At a robot's wrist, two leads for the last motor coil loosely round a hollow steel stub, then run through it into the tilting head. The head turns 125° each way, and the coil must take all of that movement.

What is needed:
- Hold both leads in the stub, so that none of the coil's motion reaches the motor's plugs.
- Stub: plain bore Ø40, 24 mm long.
- Leads: Ø3.6 and Ø3.2, side by side 6 mm apart, 14 mm off the bore's axis.
- To change the motor, its plugs are drawn through the stub. The full bore must then be free, with the leads still connected at their far end.
- No hard edges on the leads, and light grease is possible.
- One per robot, 300 a year.

The bore has to be free for plugs at times and closed round two thin leads otherwise, so the holder must come out without unplugging anything. A disc of NBR does this. It is soft on the leads, stands grease, and needs no screw in the narrow stub.

It is cut from 8 mm sheet at Ø41 for the Ø40 bore. The 0.5 mm of squeeze all round holds it in place, and it can still be pulled out by hand.

Its two holes have the leads' own diameters, 3.6 and 3.2 mm, and lie 14 mm off centre, where the leads run. That leaves 2.6 mm of rubber between the holes and over 4 mm to the rim. From each hole a 1 mm slit runs to the near edge. The leads are laid in sideways, and the disc is pressed in last.

The part in CadQuery (millimetres):

```python
"""Stub grommet."""

import cadquery as cq

GROMMET_T = 8
STUB_BORE = 40
CABLE_D = {"J1": 7, "J2": 7, "J3": 4.4, **dict.fromkeys(("J4", "J5", "J6"), 3.6), "encoders": 4.8, "earth": 2.6, **{f"J{k} encoder": 3.2 for k in range(1, 7)}}
IN_STUB, STUB_LANE = {"J6": 3, "J6 encoder": -3}, 14

block = cq.Workplane("XY").circle(STUB_BORE / 2 + 0.5).extrude(GROMMET_T)
for name, x in IN_STUB.items():
    block = (
        block.moveTo(x, -STUB_LANE)
        .circle(CABLE_D[name] / 2)
        .cutBlind(GROMMET_T)
        .moveTo(x, -STUB_LANE - STUB_BORE / 2)
        .rect(1, STUB_BORE)
        .cutBlind(GROMMET_T)
    )

result = block
```
